A robot starts when a lamp above it comes on. Its photocell, 3 mm across and 1.8 mm high, must look straight up and be shaded from the side. Hold it in an upright post 11.5 mm tall, whose hole is 4.85 mm at the bottom and 5.1 mm at the top. The cell's two-core lead, 2.45 mm wide, leaves downward. The holder is fitted from above by hand, and neither it nor the cell may work loose when the lead is tugged. One goes in each of 1,000 robots a year.

The post already has a pin-sized hole, so the holder is a hollow snap pin with a head. The head is 6.4 mm across and rests on the post's top. Its seat is 3.15 mm wide, with 0.07 mm all round the cell for glue. In a head 3 mm tall with a seat 1.8 mm deep, the wall would end level with the face that sees the light, and a lamp low at the side would still reach it. So the head is 6 mm tall and the seat 4.8 mm deep. The wall stands 3 mm above the cell, and keeps off direct light from lower than 44° above the horizontal.

The lead runs down a bore of 2.65 mm at its narrowest, which widens toward the bottom. Below, the shank is split for 6.5 mm so that its barbs can close on the way through. They open to 5.45 mm just under the post, with less than 0.1 mm of play.

I mould it in ABS. Two cores meet in the bore, one from each end. The head's upper edge is rounded by 1.2 mm.

The part in CadQuery (millimetres):

```python
"""Sensor sleeve. Holds the photocell, and snaps into the post; the lead runs down its bore. The shoulder under its head is z = 0."""

import math
import cadquery as cq

PITCH = 8.0
PIN_D = 4.75  # goes freely into the post's hole, 4.85 at its narrowest
PIN_RIDGE_D, PIN_BORE, BORE_TAPER = 4.94, 2.9, 0.01  # a ridge on each half of the split shank springs against the post's hole
BARB_D, BARB_W, BARB_T, BARB_TIP_D = 5.45, 3.0, 0.9, 4.5
BARB_BACK = math.tan(math.radians(25))  # slope of the face that holds: a hand can still pull it out
SLOT_W, SLOT_L = 1.8, 6.5
END_GAP = 0.15  # the shank ends this far short of SENSOR_L
SENSOR_L = 12.6
SLEEVE_HEAD_D = 6.4
SLEEVE_HEAD_H = 6.0
PHOTOCELL_H = 1.8
SHADE_H = 3.0  # the wall above the cell: it keeps off direct light from lower than 44 degrees
PHOTOCELL_SEAT_D = 3.15


def barbed(diameter, tip):
    """Outline of a shank up to its tip. The barb has a ramp on both sides: a hand pushes it in and pulls it out."""
    crest = tip - BARB_T + 0.15
    return [(diameter / 2, 0), (diameter / 2, crest - BARB_BACK * (BARB_D - diameter) / 2), (BARB_D / 2, crest), (BARB_D / 2, crest + 0.1), (BARB_TIP_D / 2, tip)]


def pin_end(length=PITCH):
    """The shank, drawn from z = 0 up and turned over below: hollow and split, with two barbs that open beyond the post's hole."""
    tip = length - END_GAP
    end = (
        cq.Workplane("XZ")
        .polyline([(PIN_BORE / 2 - BORE_TAPER * tip, 0), *barbed(PIN_RIDGE_D, tip), (PIN_BORE / 2, tip)])
        .close()
        .revolve(360, (0, 0, 0), (0, 1, 0))
    )
    envelope = (
        cq.Workplane("XY")
        .circle(PIN_D / 2)
        .extrude(tip)
        .union(cq.Workplane("XY").box(3 * BARB_D, BARB_W, tip, centered=(True, True, False)))
    )
    slots = (
        cq.Workplane("XY")
        .pushPoints([(0, 0, tip - SLOT_L - k * PITCH) for k in range(int(length // PITCH))])
        .box(SLOT_W, 2 * BARB_D, SLOT_L, centered=(True, True, False))
    )
    return end.intersect(envelope).cut(slots)


sleeve = (
    cq.Workplane("XY")
    .circle(SLEEVE_HEAD_D / 2)
    .extrude(SLEEVE_HEAD_H)
    .faces(">Z")
    .edges()
    .fillet(1.2)
    .faces(">Z")
    .workplane()
    .cboreHole(PIN_BORE - 2 * BORE_TAPER * (SENSOR_L - END_GAP), PHOTOCELL_SEAT_D, PHOTOCELL_H + SHADE_H)
    .union(pin_end(SENSOR_L).rotate((0, 0, 0), (1, 0, 0), 180))
)

result = sleeve
```
